Warm air leaves the machine bay of an outdoor battery cabinet through a louvred rear cover, 960 mm wide and 487 mm high. We need the seal between that cover and the frame. Positions count from the cover's centre line and lower edge.

- Yearly need: 500.
- The gap is 4 mm, set by spacer sleeves on the screws.
- Sleeves of 8 mm diameter stand 447 mm out on each side, at heights of 141 and 406 mm.
- The frame's faces: posts from 420 to 460 mm out, a sill up to 38 mm, and a rail that begins at 471 mm and runs on above the cover.
- A filter mat, 822 x 426 mm, sits inside the joint with its middle at a height of 254.5 mm. It must stay free and come off for changing.
- Rain and dust must stay out (IP54) from -20 to +40 °C.

A plain closed ring is enough here, since only one bay lies behind the cover. It is cut in one piece from 6 mm foam sheet and squeezed to the 4 mm that the sleeves leave, by a third.

The top edge leaves the strip the least room. Cover and rail overlap there by only 16 mm, from 471 to 487 mm. An 8 mm strip from 478 to 486 mm lies wholly on the rail and still 1 mm inside the cover's edge.

At the sides the ring reaches 442 mm out. The sleeves begin at 443 mm, so it passes inside them and needs no holes. Below, it lies on the sill from 18 to 26 mm.

That gives a ring of 884 x 468 mm, whose middle sits 8.5 mm above the cover's. The filter mat keeps at least 10 mm of room all round.

The model, in OpenSCAD:

```openscad
// Lower rear gasket. The origin is the cover's middle, 243.5 mm above its lower edge, and y points up.
// The heights in the constants count from the ground, 134 mm below that edge.

$fn = 96;

FRAME_W = 920;
SKID_H = 110;
SOLE_T = 22;
FRAME_Z = SKID_H + SOLE_T;
SEAL_T = 6;
SPLIT_Z = 625;  // between machine bay and battery bay
SEAL_W = 8;
REAR_SEAL_IN = 18;
DOOR_Z = [134, 2298];
COVER_GAP = 8;
COVER_Z = [DOOR_Z[0], SPLIT_Z - COVER_GAP / 2];
COVER_SEAL_Z = [FRAME_Z + 20, COVER_Z[1] - 1];

low = COVER_SEAL_Z[0];
high = COVER_SEAL_Z[1];
w = FRAME_W - 2 * REAR_SEAL_IN;
middle = (low + high - COVER_Z[0] - COVER_Z[1]) / 2;

module rounded(w, h, r) {
    offset(r = r)
        square([w - 2 * r, h - 2 * r], center = true);
}

translate([0, middle, 0])
    linear_extrude(height = SEAL_T)
        difference() {
            rounded(w, high - low, 3);
            rounded(w - 2 * SEAL_W, high - low - 2 * SEAL_W, 3);
        }
```
